A ball screw moves a crosshead along a steel bed to raise a carrier's deck. Something under the crosshead must stop it turning with the screw. Datum: the screw's axis, z up.

- Crosshead underside: z −19.5, 70 wide and 40 long, with two M4 threads at x ±27, mid-length.
- Bed: flat steel top at z −25, reaching x ±34.
- Travel: 33 mm each way, at 7 mm/s, a few hundred times a day.
- The screw has a lead of 5 mm and pushes with up to 2.7 kN. The crosshead may turn by 2 degrees at most.
- It must not load the screw sideways when at rest, and must run without regular greasing.
- 120 a year.

Acetal slides dry on steel, and the load is small. The screw's reaction is 2.7 kN x 5 / 2π = 2.1 N m. Taken at the pad's edge, 34 mm from the axis, that is 63 N.

The pad is a plain plate 68 x 40 x 5, milled from sheet; at this number a mould would never pay. It is as wide as the bed, for the longest lever. Its thickness leaves 0.5 mm above the bed, so it does not bend the screw. The crosshead can turn only 0.5 / 34, or 0.8 degrees, before an edge touches.

Two countersunk M4 screws hold it. Their heads sit 0.6 mm below the sliding face, so the plastic can wear by that much before steel meets steel. The corners are rounded to R3.

CAD program (CadQuery, mm):

```python
"""Slide pad. The origin is the middle of its sliding face, 24.5 below the screw's axis; z points up to the crosshead."""

import cadquery as cq

BED_X = 34
CROSSHEAD_L = 40
PAD_SCREW_X = 27
PAD_T, PAD_SUNK = 5, 0.6  # acetal slipper that keeps the crosshead from turning, and its screws' heads
CLEARANCE = {3: 3.4, 4: 4.5, 5: 5.5, 6: 6.6, 8: 9}
SIDES = (-1, 1)


def countersunk(face, d, places, sunk=0.0):
    """Clearance holes with the seat of an ISO 10642 head, which lies sunk below the face."""
    mouth = 1.12 * d + sunk
    return face.pushPoints(places).cskHole(CLEARANCE[d], 2 * mouth, 90)


pad = (
    cq.Workplane("XY")
    .box(2 * BED_X, CROSSHEAD_L, PAD_T, centered=(True, True, False))
    .edges("|Z")
    .fillet(3)
)
pad = countersunk(
    pad.faces("<Z").workplane(origin=(0, 0, 0)),
    4,
    [(s * PAD_SCREW_X, 0) for s in SIDES],
    PAD_SUNK,
)

result = pad
```
